Inside a tubular pressure hull of 98.43 mm bore, an electronics tray of under 1 kg is held at one end by the hull's cap. This part steadies the tray's free end and slides along the bore whenever the tray is drawn out. The tray's end tab has two 4.5 mm holes, 33 mm below the hull's axis and 12 mm either side of it; the tray's surface lies 18 mm below the axis. A bundle of leads with plugs must pass above that surface. A weld may stand proud inside the bore 21 mm beyond the tab. The space is dry, and 48 are needed a year.

The load is only a few newtons, so what matters is sliding without scratching the bore and letting the leads through. Acetal does the first and insulates as well.

The disc is cut flat from 10 mm sheet, 97.2 mm across, which leaves 0.6 mm all round in the bore. At 10 mm thick it stops 11 mm short of the weld. A 56 mm opening, centred 8 mm above the axis, passes the leads; its lower edge comes just under the tray's surface. Moving it up leaves 12.6 mm of rim at the top and a solid foot below, where two M4 threads go right through for the tray's screws. The thread has the full 10 mm of plastic, so no inserts or nuts are needed at a place that fingers can't reach.

CAD program (CadQuery, mm):

```python
"""Tray disc."""

import cadquery as cq

HULL_BORE = 98.43
TRAY_SCREWS = ((-12, -33), (12, -33))
TRAY_THREAD = 4  # M4, tapped through
DISC_T = 10

disc = (
    cq.Workplane("XY")
    .circle(HULL_BORE / 2 - 0.6)
    .moveTo(0, 8)
    .circle(28)
    .extrude(DISC_T)
    .faces(">Z")
    .workplane(origin=(0, 0, DISC_T))
    .pushPoints(TRAY_SCREWS)
    .hole(TRAY_THREAD)
)

result = disc
```
